Three left-hand ribs join each underwater robot's hull to its skin: 60 a year, one drawing for all, in sea water.

Datum: the hull axis, the middle of one hull flat, and the shell's front edge. Left is as seen from the bow, with that flat on top. The flats lie 89 mm from the axis; the skin's inner face lies parallel to them at 150.5 and runs from 0 to 380 back. Between them the rib is radial, 30 degrees left of the flat's middle.

M5 screws to the hull: 30 left, at 2 ahead and 335 back. M4 threads for the skin: 100 left, at 19, 133, 247 and 361 back.

On the radial part, as radius and distance back: thruster, M4 clearance, 138.6 at 300 and 340; bow guard, M4 threads, 121 at 22, 155 at 9 and 35; cable clips, M4 threads, 126 at 125 and 300; tether arm, M5 clearance, 118.1 and 159.1 at 270 and 350.

That arm brings 475 N square to the radial part, 60 mm behind it. Zinc anodes on the arm and on the hull protect the rib too, through bare seats under its M5 screws.

Two parallel seats with a slanting web between them make a Z, so this is one laser-cut blank with two folds of 60 degrees in opposite directions. I choose 5052-H32 for folding, 2.66 mm thick, with an inside radius of 3.5 mm.

The foot runs from 12 mm ahead of the datum to 345 back, 10 mm past each hull screw. The lip runs the skin's full 380 mm and ends 108 mm from the middle, 8 mm outside its screw line, so the skin is backed along the whole seam.

The sheet is too thin for a sound M4 thread that is undone often. Skin, bow guard and clips therefore get self-clinching nuts in holes of 5.4 mm; they also stay put where nobody can reach behind. The tether arm's four screws form a rectangle of 41 by 80 mm, which spreads its bending over the web.

Every plate gets every hole, used or not, so three positions need one part. The web also has a rounded window of 40 by 28 mm. The rib is powder coated, except for the seats under the heads of the M5 screws: these are masked and stay bare, or the coat would cut the rib off from the zinc.

The model, in OpenSCAD:

```openscad
// Mirrored guard plate, the left-hand rib.
//
// The origin lies on the hull axis at the shell's front edge. X runs outward along the radial part,
// Y forward, and Z square to the radial part, toward the side on which the foot lies.

$fn = 96;
eps = 0.01;

SKIN = 1.52;
// guard plates
WEB = 2.66;
WEB_BEND_R = 3.5;
SHELL_LENGTH = 380;
TUNNEL_OFFSET = 160;
COWL_R = 72;
SIDE = TUNNEL_OFFSET / 2 + COWL_R;  // hull axis to the skin's outer face
SEAM_SCREW = 100;
PANEL_EDGE = 108;
// seam screws
SEAM_INSET = 19;
SEAM_COUNT = 4;
SEAM_Z = [for (k = [0 : SEAM_COUNT - 1]) -SEAM_INSET - k * (SHELL_LENGTH - 2 * SEAM_INSET) / (SEAM_COUNT - 1)];
PLATE_ANGLE = 30;  // from the middle of a side
FOOT_EDGE = 20;
FOOT_SCREW = 30;
FOOT_OVERHANG = 10;
HORN_SCREW = [121, -22];
WINDOW_AT = [134, -100];
WINDOW_SIZE = [40, 28];
WINDOW_R = 5;
// clearance holes by screw size
CLEAR_4 = 4.5;
CLEAR_5 = 5.5;
CLINCH_HOLE_4 = 5.4;
// the flanges' outer faces
HULL_FRONT = 12;
HULL_REAR = -345;
FLANGE_FLAT = 89;
FLANGE_HEAD = 20;
FOOT_Z = [HULL_FRONT - FLANGE_HEAD / 2, HULL_REAR + FLANGE_HEAD / 2];
CLIP_R = 126;
CLIP_Z = [-125, -300];
OUTRIGGER_PITCH = 41;
OUTRIGGER_ROWS = [-270, -350];
DUCT_Z = -355;
LUG_HOLES = [15, 55];
LUG_R = TUNNEL_OFFSET * cos(PLATE_ANGLE);
LAMP_R = 155;
LAMP_Z = 19;
BRACKET_HOLES = [-28, -54];

FOOT_Y = FLANGE_FLAT + WEB / 2;
LIP_Y = SIDE - SKIN - WEB / 2;
BEND_SETBACK = (WEB_BEND_R + WEB / 2) * tan(45 - PLATE_ANGLE / 2);
WEB_INNER = FOOT_Y / cos(PLATE_ANGLE) + BEND_SETBACK;
WEB_OUTER = LIP_Y / cos(PLATE_ANGLE) - BEND_SETBACK;
FOOT_FRONT = FOOT_Z[0] + FOOT_OVERHANG;
FOOT_REAR = FOOT_Z[1] - FOOT_OVERHANG;
HORN_HOLES = [HORN_SCREW, for (z = BRACKET_HOLES) [LAMP_R, LAMP_Z + z]];
ANCHOR_HOLES = [for (z = OUTRIGGER_ROWS, way = [-1, 1]) [LUG_R + way * OUTRIGGER_PITCH / 2, z]];
BEND_STEPS = 16;

function normal(heading) = [-sin(heading), cos(heading)];

// One face of a bend; side is 1 to the left of the middle line, -1 to the right.
function bend(corner, from, to, side) =
    let (
        turn = sign(to - from),
        r = WEB_BEND_R + WEB / 2,
        centre = corner + turn * r / cos((to - from) / 2) * normal((from + to) / 2)
    )
    [for (k = [0 : BEND_STEPS])
        centre + (side * WEB / 2 - turn * r) * normal(from + (to - from) * k / BEND_STEPS)];

function sheet_face(side) = [
    [FOOT_EDGE, FOOT_Y + side * WEB / 2],
    each bend([FOOT_Y * tan(PLATE_ANGLE), FOOT_Y], 0, 90 - PLATE_ANGLE, side),
    each bend([LIP_Y * tan(PLATE_ANGLE), LIP_Y], 90 - PLATE_ANGLE, 0, side),
    [PANEL_EDGE, LIP_Y + side * WEB / 2]
];

// The section of the bent sheet about its middle line: foot, web and lip.
module bent_section() {
    left = sheet_face(1);
    polygon(concat(sheet_face(-1), [for (i = [len(left) - 1 : -1 : 0]) left[i]]));
}

// From the hull's axes, with Z forward, to the plate's.
module in_bay() {
    rotate([-90, PLATE_ANGLE - 90, 0]) children();
}

module holes(places, d) {
    for (p = places) translate(p) circle(d = d);
}

// The plate seen square to its web, with the foot and the lip.
module plate_outline() {
    difference() {
        polygon([
            [0, FOOT_FRONT],
            [WEB_INNER + 5, FOOT_FRONT],
            [WEB_OUTER, 0],
            [2 * SIDE, 0],
            [2 * SIDE, -SHELL_LENGTH],
            [WEB_INNER, -SHELL_LENGTH],
            [WEB_INNER, FOOT_REAR],
            [0, FOOT_REAR]
        ]);
        translate(WINDOW_AT)
            offset(r = WINDOW_R)
                square(WINDOW_SIZE - 2 * [WINDOW_R, WINDOW_R], center = true);
        holes([for (z = LUG_HOLES) [LUG_R, DUCT_Z + z]], CLEAR_4);
        holes(concat(HORN_HOLES, [for (z = CLIP_Z) [CLIP_R, z]]), CLINCH_HOLE_4);
        holes(ANCHOR_HOLES, CLEAR_5);
    }
}

module screw_holes(x, y, levels, d) {
    for (z = levels)
        translate([x, y, z])
            rotate([90, 0, 0])
                cylinder(d = d, h = 2 * WEB, center = true);
}

module guard_plate() {
    difference() {
        intersection() {
            in_bay()
                translate([0, 0, -SHELL_LENGTH - eps])
                    linear_extrude(height = SHELL_LENGTH + FOOT_FRONT + 2 * eps)
                        bent_section();
            linear_extrude(height = PANEL_EDGE, center = true)
                plate_outline();
        }
        in_bay() {
            screw_holes(FOOT_SCREW, FOOT_Y, FOOT_Z, CLEAR_5);
            screw_holes(SEAM_SCREW, LIP_Y, SEAM_Z, CLINCH_HOLE_4);
        }
    }
}

mirror([0, 0, 1]) guard_plate();
```
